A sander's table tilts on two steel arcs, called trunnions, each lying in a fixed iron cradle. A stud in each cradle must end the tilt at 45 degrees forward and 15 back, and keep the table from being lifted out. Distances are outward from the cradle's machined face.

- Cradle: 12 mm thick at the stud, with an 8 mm through hole 95 mm below the tilt axis. Its back can be reached with a spanner.
- Trunnion: from 0.6 to 12.1 mm, with an arc slot 10.3 mm wide whose ends are the stops.
- Side plate: from 12.1 to 15.1 mm, with an 11 mm slot. It moves with the trunnion.
- On the right, the outer end carries a fixed angle pointer, which must stand clear of the moving plate. It is held by an M4 screw.
- Worst load: clamps slack and 30 kg of work 150 mm from the axis, all on one stud.
- Wood dust, no oil.
- 3,000 a year, two per machine.

The load on one stud is 30 × 9.81 × 150 / 95 = 465 N. It acts in the middle of the trunnion, 6.35 mm from the cradle, and bends the shank at the shoulder to 465 × 6.35 / 49.7 = 59 MPa. Free-cutting steel is strong enough for that, and quick to turn from bar.

The working part is 10 mm across, 0.3 mm less than the slot, so it slides freely yet holds the table down. Its shoulder sits on the cradle's face. Behind it, 9 mm of shank at 7.97 mm fit the hole closely, so that the stop's place doesn't depend on a thread. An M8 thread follows, long enough for a lock nut behind the 12 mm wall.

The stud ends 16.1 mm out, 1 mm beyond the side plate, which keeps the pointer from rubbing. The M4 thread in that end has a second use on both sides: a screw in it holds the round stud while the nut is run on. The finish is blackened.

The part in CadQuery (millimetres):

```python
"""Guide stud. From its shoulder on the cradle; the outer end is tapped for the pointer, and a screw there holds it while its lock nut is run on."""

import cadquery as cq

COARSE_PITCH = {4: 0.7, 5: 0.8, 6: 1, 8: 1.25, 10: 1.5}
THICK = 3
TRUNNION_X = 113.5
TRUNNION_T = 11.5
UPRIGHT_PLAY = 0.6
STUD_D = 10
SIDE_X = TRUNNION_X + TRUNNION_T
STUD_X = TRUNNION_X - UPRIGHT_PLAY


def tapped_holes(body, size, places, length):
    """Blind threads, drilled three pitches deeper."""
    pitch = COARSE_PITCH[size]
    return (
        body.pushPoints(places).hole(size, length)
        .pushPoints(places).hole(round(size - pitch, 1), length + 3 * pitch)
    )


def turned(profile):
    """Revolves (diameter, z) points about the z axis."""
    return (
        cq.Workplane("XZ")
        .polyline([(d / 2, z) for d, z in profile])
        .close()
        .revolve(360, (0, 0, 0), (0, 1, 0))
    )


def thread_relief(size, shoulder, way, pitch=None):
    """The diameter of a thread's relief, and its two ends; way is 1 if the thread lies above the shoulder."""
    pitch = pitch or COARSE_PITCH[size]
    return round(size - 1.4 * pitch, 1), shoulder, shoulder + way * round(1.7 * pitch)


def thread_end(size, shoulder, end, pitch=None):
    """(diameter, z) points from a shoulder to a threaded end: relief, thread and chamfer."""
    way = 1 if end > shoulder else -1
    core, _, relief = thread_relief(size, shoulder, way, pitch)
    return [(core, shoulder), (core, relief), (size, relief), (size, end - way * (size - core) / 2), (core, end), (0, end)]


STUD_L, STUD_FIT_L, STUD_SHANK_L, STUD_THREAD_L = SIDE_X + THICK + 1 - STUD_X, 9, 23, 9

stud = turned([(0, STUD_L), (STUD_D - 1, STUD_L), (STUD_D, STUD_L - 0.5), (STUD_D, 0), (7.97, 0), (7.97, -STUD_FIT_L), *thread_end(8, -STUD_FIT_L, -STUD_SHANK_L)])
stud = tapped_holes(stud.faces(">Z").workplane(), 4, [(0, 0)], STUD_THREAD_L)

result = stud
```
